When our tunnel rig travels, its mast lies folded flat along the deck. It needs a wall on each side; design one that serves left and right.

Datum: the deck's top, below the mast's foot pin. The mast is 440 mm wide, and its cylinders reach some 1,100 mm above the deck. Two hose bundles, 96 and 60 mm thick, run along its right flank and reach 415 mm from the rig's centreline. The wall's inner face stands 345 mm from the rig's centreline. A side turret swings in to 420 mm from it, so keep wall and hatch within 400. Along the deck there is room from 150 to 2,000 mm behind the pin.

A bolted hatch cover, 760 × 620 mm, sits on the outer face with its centre 1,350 mm behind the pin and 620 mm up. Its M8 bolts stand at the corners of 730 × 590 mm. Someone may lean on the top edge with 1 kN. 240 a year.

One flat plate, welded to the deck along its foot, is enough. It is 1,790 mm long there and 1,170 mm high, which puts its top edge 70 mm above the cylinders. The ends slope in toward the top, and the upper corners are rounded to 30 mm.

Where the mast's hoses run now, the right-hand wall would crush them, since they reach 70 mm past its inner face. The wall can't stand outside them either: they reach 415 mm from the centreline, and it must stay within 400. So I ask the hoses' designer to lay the two bundles one above the other against the mast, within 320 mm of the centreline. The mast's flank lies at 220, so the thicker bundle reaches 220 + 96 = 316 mm, and at least 25 mm stays free beside the wall. The wall depends on that change.

Behind the hatch is a window of 696 × 556 mm, so the cover laps it by 32 mm all round. The cover's bolts go into M8 threads in the plate itself, which asks for some thickness; I take 10 mm of S355.

The weakest level runs through the window and a group of ventilation slots, where about 780 mm of plate is left. A push of 1 kN acts 0.81 m higher: 810,000 / (780 × 10² / 6) = 62 MPa. That spreads the push over the whole level. Someone who leans at the rear end loads mostly the 272 mm strip behind the window; if it took everything, 0.83 m below the edge, it would see 830,000 / (272 × 10² / 6) = 183 MPa, about half of the 355 at which S355 yields.

A slanting row of nine 26 mm holes follows the front edge. Outline and openings are laser-cut in one go, and the plate is symmetrical through its thickness, so one drawing serves both sides.

The model, in OpenSCAD:

```openscad
/*
Mast guard.

One of two walls between which the mast lies when it is folded.

The brief's datum, on the deck below the foot pin, is at y = 1950, z = 1670; y runs back along the deck, and x = 0 is the wall's inner face.
*/

$fn = 96;

DECK_Z = 1670;
BOTH = [-1, 1];
HATCH = [760, 620];
HATCH_AT = [3300, 2290];
T = 10;

module corners(dx, dy, at = [0, 0]) {
    for (i = BOTH, k = BOTH)
        translate(at + [i * dx / 2, k * dy / 2])
            children();
}

module centred(w, h, r = 0, at = [0, 0]) {
    translate(at)
        if (r > 0)
            offset(r = r)
                square([w - 2 * r, h - 2 * r], center = true);
        else
            square([w, h], center = true);
}

module panel_bolts(w, h, d, at) {
    corners(w - 30, h - 30, at)
        circle(d = d);
}

// The bolt holes and the window that lie behind a panel of this size.
module openings(size, at, d) {
    panel_bolts(size[0], size[1], d, at);
    centred(size[0] - 64, size[1] - 64, 20, at);
}

module vents(y0, z0, columns, rows, pitch) {
    for (i = [0 : columns - 1], k = [0 : rows - 1])
        centred(80, 26, 0, [y0 + i * pitch[0], z0 + k * pitch[1]]);
}

module outline() {
    hull() {
        polygon([[2130, DECK_Z], [3920, DECK_Z], [3920, 2300]]);
        for (y = [3760, 2400])
            translate([y, 2810])
                circle(r = 30);
    }
}

module mast_guard() {
    rotate([90, 0, 90])
        linear_extrude(T)
            difference() {
                outline();
                openings(HATCH, HATCH_AT, 8);
                for (k = [0 : 8])
                    translate([2300 + 18 * k, 2090 + 62 * k])
                        circle(d = 26);
                vents(2290, 1915, 3, 4, [100, 42]);
            }
}

mast_guard();
```
